Two traction batteries in closed cases warm the air in a housing on a drilling rig, and this air rises into a hood on the housing's roof; the part is the hood's upright side wall, two to a hood, 80 a year. From its lower front corner the wall's edge must follow a folded 3 mm skin through the points (0, 380), (140, 640), (1640, 640) and (2360, 300) mm, with 6 mm inside radii at the folds; there the skin ends, the edge drops to (2360, 0) at the hood's open back, and the foot stands on the flat roof. Each wall should leave at least 0.14 m² open to the air, and it carries nothing but the skin.

With so little load, 3 mm S355 sheet is enough, the same thickness as the skin it is welded to. It is laser-cut flat, with no folds of its own, and painted with the housing. The outline follows the skin's inner face, with its corners rounded to 6 mm so that the edge lies against the folds.

The air leaves through 24 slots of 265 x 26 mm, in three columns of eight. That makes 24 x 0.265 x 0.026 = 0.165 m². Strips of 11 mm remain between the rows and 15 mm between the columns, which keep the long slots from becoming one weak opening. The field sits in the tall part of the wall, clear of every welded edge.

The slots are plain cuts without hoods, so driven rain can enter. The closed battery cases have to cope with that.

The part in FreeCAD (millimetres):

```python
"""Hood side. The wall's lower front corner is at (960, 2500), with x toward the back and y up."""

import FreeCAD as App
import Part
from FreeCAD import Vector

SHEET = 3
HOUSING_END = 3320
HOUSING_TOP = 2500
BEND_R = 6
HOOD = [(960, HOUSING_TOP), (960, 2880), (1100, 3140), (2600, 3140), (HOUSING_END, 2800)]


def louvres(x, y, columns, rows, pitch, size):
    return [
        Part.makeBox(
            size[0],
            size[1],
            SHEET,
            Vector(x + i * pitch[0] - size[0] / 2, y + j * pitch[1] - size[1] / 2, 0),
        )
        for i in range(columns)
        for j in range(rows)
    ]


points = [Vector(x, y, 0) for x, y in [*HOOD, (HOUSING_END, HOUSING_TOP)]]
outline = Part.makePolygon([*points, points[0]])
shape = Part.Face(outline).extrude(Vector(0, 0, SHEET))
corners = [e for e in shape.Edges if e.BoundBox.ZLength > SHEET / 2]
shape = shape.makeFillet(BEND_R, corners)
cuts = louvres(1380, 2705, 3, 8, (280, 37), (265, 26))

result = shape.cut(cuts)
Part.show(result)
```
